Each of a robot's two forearms carries one side of a tray holder, a steel sheet with 10 kg of food on it. We need the link between arm and holder, 600 a year, preferably one part for both arms.

Datum: the end face of the front stud on the arm.

- Studs: two, 12 mm diameter, M6 threaded, facing the robot's middle. The second is 90 mm behind the first at the same height.
- Holder: underside 24.5 mm above the stud axes. It is fixed 15 mm inboard of the stud ends, 65 mm ahead of and 75 mm behind the datum, by M4 screws from above. Its slots give 3 mm each way sideways.
- The welded arms may sit up to 3 mm off fore and aft; the holder must still go on without strain.
- Sensors hang from the holder starting 124 mm ahead of the datum.
- Load: 64 N a side, or 130 N if everything stands on one side.
- Kitchen steam and daily wiping.

One leg against the studs and one under the holder make a simple angle. I laser-cut and bend it from 2.28 mm mild steel and powder-coat it. The legs are 36 and 24 mm, and the length is 230 mm, which ends 110 mm ahead of the datum, short of the sensors.

The upright leg has slots instead of holes, giving the 3 mm of fore-and-aft play. The front stud falls 5 mm off the angle's middle, so a longer slot there, with a matching slot 85 mm to each side, lets the same part fit either arm.

The top leg has two M4 threads, 140 mm apart and 15 mm in. The sheet gives about three turns, enough for screws that mostly locate, since the load presses down.

With 130 N on one side, the leg bends by 130 × 15 = 1,950 N mm. Spread over its length that is about 10 MPa, but only the studs hold it. Even if the front stud took it all on its own 12 mm width, the stress would be 1,950 / (12 × 2.28² / 6), about 190 MPa, under the 235 MPa at which mild steel yields.

The part in FreeCAD (millimetres):

```python
"""Holder angle. Upside down, the bend along x. It has slots for either hand, and the holder is screwed on to it.

The origin is the middle of its length, where the plane of the studs' end faces (y = 0) meets the holder's underside (z = 0).
The brief's datum, the front stud, lies at x = -5 on the left arm and x = 5 on the right, at z = 24.48.
"""

import math

import FreeCAD as App
import Part
from FreeCAD import Vector

SIDES = (1, -1)  # left, right
CLEAR = {3: 3.4, 4: 4.5, 5: 5.5, 6: 6.6, 8: 9}  # clearance holes, ISO 273
T_THIN = 1.52
T_SHEET = 2.28
T_FLANGE = 6.35
T_PLASTIC = 5
BEND_R = {T_THIN: 1.6, T_SHEET: 2.5, T_PLASTIC: 6, T_FLANGE: 6.5}  # inside radii
FOREARM_Z = 767
SLEEVE_Y = (-210, -300)
TRAY_Z = 796
PAD_T = 3
HOLDER_Z = TRAY_Z - PAD_T - T_THIN
HOLDER_R = 5
ANGLE, ANGLE_Y = (24, 36, 230), (SLEEVE_Y[0] + SLEEVE_Y[1]) / 2 - 40
ANGLE_SCREWS, HOLDER_PLAY = (140, 15), 3  # along the angle, from its back; the slots take up this much of each arm's place, each way, fore and aft and across
ANGLE_HOLES = [(s * ANGLE_SCREWS[0] / 2, -ANGLE_SCREWS[1]) for s in SIDES]


def setback(t):
    """From a flange's outer face to where its bend begins."""
    return BEND_R[t] + t


def flange(length, height, t, corner=0):
    """A flange bent up from a sheet that lies on z = 0: the bend runs along x, the outer face is y = 0."""
    x, s = -length / 2, setback(t)
    outer, inner = (r * math.sqrt(0.5) for r in (s, BEND_R[t]))
    a, b = Vector(x, -s, 0), Vector(x, 0, s)
    c, d = Vector(x, 0, height), Vector(x, -t, height)
    e, f = Vector(x, -t, s), Vector(x, -s, t)
    profile = Part.Wire([
        Part.Arc(a, Vector(x, -s + outer, s - outer), b).toShape(),
        Part.LineSegment(b, c).toShape(),
        Part.LineSegment(c, d).toShape(),
        Part.LineSegment(d, e).toShape(),
        Part.Arc(e, Vector(x, -s + inner, s - inner), f).toShape(),
        Part.LineSegment(f, a).toShape(),
    ])
    part = Part.Face(profile).extrude(Vector(length, 0, 0))
    if corner:
        corners = [e for e in part.Edges if e.CenterOfMass.z > height - 1e-4 and e.Length < t + 1e-4]
        part = part.makeFillet(corner, corners)
    return part


def slot(x, z, separation, width, depth):
    """A slot along x, cut from y = 0 towards -y; separation is between the centres of its ends."""
    x1, x2, r = x - separation / 2, x + separation / 2, width / 2
    a, b = Vector(x1, 0, z - r), Vector(x2, 0, z - r)
    c, d = Vector(x2, 0, z + r), Vector(x1, 0, z + r)
    profile = Part.Wire([
        Part.LineSegment(a, b).toShape(),
        Part.Arc(b, Vector(x2 + r, 0, z), c).toShape(),
        Part.LineSegment(c, d).toShape(),
        Part.Arc(d, Vector(x1 - r, 0, z), a).toShape(),
    ])
    return Part.Face(profile).extrude(Vector(0, -depth, 0))


angle = Part.makeBox(ANGLE[2], ANGLE[0] - setback(T_SHEET), T_SHEET, Vector(-ANGLE[2] / 2, -ANGLE[0], 0))
angle = angle.fuse(flange(ANGLE[2], ANGLE[1], T_SHEET, HOLDER_R)).removeSplitter()

rear, front = (abs(y - ANGLE_Y) for y in SLEEVE_Y)
slot_z = HOLDER_Z - FOREARM_Z
cuts = [slot(0, slot_z, 2 * (front + HOLDER_PLAY), CLEAR[6], T_SHEET)]
cuts += [slot(s * rear, slot_z, 2 * HOLDER_PLAY, CLEAR[6], T_SHEET) for s in SIDES]
cuts += [Part.makeCylinder(4 / 2, T_SHEET, Vector(x, y, 0)) for x, y in ANGLE_HOLES]

result = angle.cut(cuts)
Part.show(result)
```
